- Sits between a planet gear and its carrier wall, and keeps loose needle rollers inside the planet.
- Datum: the pin's axis; the pin is 6 h6.
- Planet: bore 9.01 mm with a 0.3 mm chamfer; tooth roots at 12.9 mm diameter or more.
- Axial room: 1.2 mm in all for two washers and the planet's play, which should be about 0.2 mm.
- A passing sun gear limits the outside diameter to 13.2 mm.
- Load: only light end thrust, as the gears are straight-cut. The planet turns on its pin at 1,600 rpm in the faster stage, always in grease.
- Twelve per gearbox, so 36,000 a year, all alike.

At 36,000 a year a flat ring belongs in a press. A compound die cuts hole and outside in one stroke from hard spring-steel strip, and tumbling takes off the burrs. The strip is already hard enough for light rubbing in grease, so no heat treatment follows.

The axial room sets the thickness: two washers of 0.5 mm leave the planet 0.2 mm of play.

The hole is 6.1 mm, free on the pin, so the washer can creep round and spread its wear. The outside is 11 mm. The planet's chamfered bore opens to 9.6 mm, so 0.7 mm of flat overlap remains all round and no roller can escape. The edge also stays inside the 12.9 mm tooth roots, clear of the meshing teeth.

CAD program (CadQuery, mm):

```python
"""Thrust washer."""

import cadquery as cq

WASHER_D, WASHER_HOLE, WASHER_T = 11, 6.1, 0.5

washer = (
    cq.Workplane("XY")
    .circle(WASHER_D / 2)
    .circle(WASHER_HOLE / 2)
    .extrude(WASHER_T)
)

result = washer
```
